The rear wall of an underwater pool cleaner closes the body and lets the pump's jet out. Heights are from the floor, widths from the centre plane.

- The jet comes from a round duct of 41 mm radius, rising rearward at 45°, and meets the panel between heights 130 and 235.
- A 12 mm test finger must not reach the propeller behind it.
- The tub ahead has a notch for the duct, 100 mm wide at height 102. Its rear face is about 14 mm ahead of the panel's outer face. Little water may pass that gap. At height 208 a deck shuts the top of the notch round the duct, and ends within 1 mm of the panel's inside.
- Four bosses for 4.2 mm screws meet the inside of the panel 100 mm each side, at heights 112 and 202.
- Roller brackets sit outside on the upper two, each with a 4 mm locating peg at height 185.
- Side panels begin 135 mm from the centre; the top cover begins at height 243.
- Sun and chlorine. Volume: 30,000.

The grille sets this part. Eight columns of slots, 7.5 mm wide with 2.5 mm bars, keep the finger out. Their heights follow the ellipse that a slanted round duct draws on an upright wall, and a bar across the middle stiffens them. They open about 4,700 mm² of the wall, but the jet crosses at 45° and finds only 4,700 × cos 45°, about 3,300 mm², against the duct's own 5,300 mm². It has to speed up by some 60% between the bars, so the grille costs a marked part of its pressure.

I mould the panel in ASA with a 2.5 mm wall, like any outdoor cover of this size. It stands upright to height 207 and then leans forward to meet the top.

A U-shaped fence on the inside runs round the notch and ends 0.3 mm short of the tub, which leaves little room to leak without a gasket. Four clearance holes take the screws, and two holes of 4.2 mm take the brackets' pegs.

The part in CadQuery (millimetres):

```python
"""Tail panel. X forward, Y left, Z up; the origin is on the floor under the rear axle, 62 ahead of the panel's outer face."""

import math
import cadquery as cq

DRAFT = 1
DEEP_DRAFT = 0.6  # the tub's deep walls
SKIN = 2.5  # wall of the covers
SEAM = 0.8  # gap between covers
FAR = 200  # a reach that clears the body's half width
BODY_SCREW = dict(d=4.2, long=16, pilot=3.3, clear=4.6, boss=9)
SEAM_LINE = [(-70, 243), (0, 242.5), (73, 242), (124, 241), (165, 238), (226, 231), (267, 221.5), (291, 212.5), (308, 208.5), (330, 207.5), (400, 207)]
PANEL_RIM_Y = 135
TAIL = [(-45, 243), (-58, 224), (-62, 207), (-62, 95)]
ROLLER_Y = 100
BRACKET_PEG_Z = 185
TAIL_SCREW_Z = (112, 202)
OUTLET_SLOTS, OUTLET_PITCH, OUTLET_BAR, OUTLET_Z, OUTLET_HIGH = 8, 10, 2.5, 183, 108
TUB_Z = 27
TUB_REAR_X = -47
NOTCH_HALF = 50
DECK_GAP = 0.3
PROP_D = 80
GUIDE_GAP = 1


def tan(degrees):
    return math.tan(math.radians(degrees))


def across(points, half=FAR, inset=0):
    """A side outline (x, z) drawn across the robot."""
    side = cq.Workplane("XZ").polyline(points).close()
    if inset:
        side = side.offset2D(-inset, "intersection")
    return side.extrude(half, both=True)


def tail_body(inset=0):
    """All that lies ahead of the tail's outer face."""
    return across([*TAIL[1:-1], (TAIL[-1][0], 60), (120, 60), (120, 262), (TAIL[0][0] + 13, 262)], inset=inset)


x, low = TAIL[-1]
half, rib = PANEL_RIM_Y - SEAM / 2, NOTCH_HALF + 2
top = SEAM_LINE[0][1] - SEAM
tail = tail_body().cut(tail_body(SKIN)).intersect(across([(-80, low), (0, low), (0, top), (-80, top)], half))

# fence round the notch in the tub
level, deep = TUB_REAR_X - 2, TUB_REAR_X - x  # the fence has its nominal size at level
root, tip = (level - x) * tan(DRAFT), (TUB_REAR_X - level) * tan(DRAFT)
fence = (
    cq.Workplane("YZ", origin=(x, 0, (low + 2 + 222) / 2))
    .rect(2 * (rib + 1.6 + root), 222 - (low + 2) + 2 * root)
    .extrude(deep, taper=DRAFT)
)
z0, z1 = low + 3.6 - tip, 240
notch = (
    cq.Workplane("ZY", origin=(TUB_REAR_X, 0, (z0 + z1) / 2))
    .rect(z1 - z0, 2 * (rib + tip))
    .extrude(deep, taper=DRAFT)
)
tub_rear = [(TUB_REAR_X - DECK_GAP - (z - TUB_Z) * tan(DEEP_DRAFT), z) for z in (250, 20)]
tub = across([*tub_rear, (0, 20), (0, 250)])
tail = tail.union(fence.cut(notch).intersect(tail_body(SKIN / 2)).cut(tub))

for k in range(OUTLET_SLOTS):  # jet outlet
    y = (k - (OUTLET_SLOTS - 1) / 2) * OUTLET_PITCH
    h = OUTLET_HIGH / 2 * math.sqrt(1 - (y / (PROP_D / 2 + GUIDE_GAP)) ** 2) - 3
    middle = (h + OUTLET_BAR / 2) / 2
    slots = (
        cq.Workplane("YZ", origin=(x - 1, y, OUTLET_Z))
        .pushPoints([(0, -middle), (0, middle)])
        .rect(OUTLET_PITCH - OUTLET_BAR, h - OUTLET_BAR / 2)
        .extrude(-40 - (x - 1))
        .edges("|X")
        .fillet(2)
    )
    tail = tail.cut(slots)

for z, d in (*((z, BODY_SCREW["clear"]) for z in TAIL_SCREW_Z), (BRACKET_PEG_Z, 4.2)):
    holes = (
        cq.Workplane("YZ", origin=(x - 1, 0, z))
        .pushPoints([(-ROLLER_Y, 0), (ROLLER_Y, 0)])
        .circle(d / 2)
        .extrude(6)
    )
    tail = tail.cut(holes)

result = tail
```
